The front panel of a box camera closes the case, holds the sensor board and guides the lens mount. Datum: its front face and the optical axis.

The case is 62 x 52 mm outside, with corners cut off by 7 x 7, and has ports for 2.9 mm tapping screws at x ±25, y ±20. The sensor board hangs behind on four M3 studs at x ±17, y ±14.

The lens mount is a brass ring with a 30.47 mm journal. It must slide 0.5 mm each way and turn, then be locked from outside by two M3 screws. A wave washer, 31 to 36.5 mm, pushes on the back face with 60 N, and an adjusting wheel with a 38 mm land bears on the front.

The lens and its drives weigh 0.7 kg, about 50 mm ahead. Indoors. Yearly number: 2,000.

The panel is a guide as much as a lid, so its thickness comes from the locking screws. They enter through the edge, one from the top and one from a side, and 6 mm leaves 1.5 mm of metal each side of an M3 thread. The same 6 mm guides the ring.

I laser the eight-sided outline from 5052 sheet. The 30.5 mm hole is then bored, since the ring has only 0.03 mm of play in it. A small chamfer at the back leads the ring in.

The lens pulls with 0.7 x 9.81 x 0.05 = 0.34 N m. The washer holds the wheel's land flat up to 60 x 0.019 = 1.1 N m, so the lens doesn't nod even before it is locked.

Four 3.4 mm holes pass the case screws, and four M3 threads take the studs.

The model, in CadQuery:

```python
"""Camera front. Its back face lies on z = 0 and its front face, the datum, on z = 6; the optical axis is Z, and y points up."""

import cadquery as cq

CLEAR = {1.6: 1.8, 2: 2.4, 3: 3.4, 4: 4.5, 5: 5.5, 6: 6.6}


def corners(x, y):
    return [(x, y), (-x, y), (-x, -y), (x, -y)]


CAMERA = (62, 52, 7, 7)
THICK_T = 6
MOUNT_RING_D = 30.5
MOUNT_RING_SCREWS = [
    ("XZ", (0, CAMERA[1] / 2, THICK_T / 2), CAMERA[1] / 2 - MOUNT_RING_D / 2),
    ("YZ", (-CAMERA[0] / 2, 0, THICK_T / 2), CAMERA[0] / 2 - MOUNT_RING_D / 2),
]  # plane, place, wall
PORTS = corners(25, 20)
CAMERA_BOARD_HOLES = corners(17, 14)

width, height, across, up = CAMERA
front = (
    cq.Workplane("XY")
    .box(width, height, THICK_T, centered=(True, True, False))
    .edges("|Z")
    .chamfer(across, up)
    .faces("<Z")
    .workplane(origin=(0, 0, 0))
    .cskHole(MOUNT_RING_D, MOUNT_RING_D + 0.4, 90)
)

for plane, place, wall in MOUNT_RING_SCREWS:
    front = front.cut(cq.Workplane(plane, origin=place).circle(1.5).extrude(wall + 1))

front = (
    front.faces(">Z")
    .workplane(origin=(0, 0, 0))
    .pushPoints(PORTS)
    .hole(CLEAR[3])
    .faces(">Z")
    .workplane(origin=(0, 0, 0))
    .pushPoints(CAMERA_BOARD_HOLES)
    .hole(3)
)

result = front
```
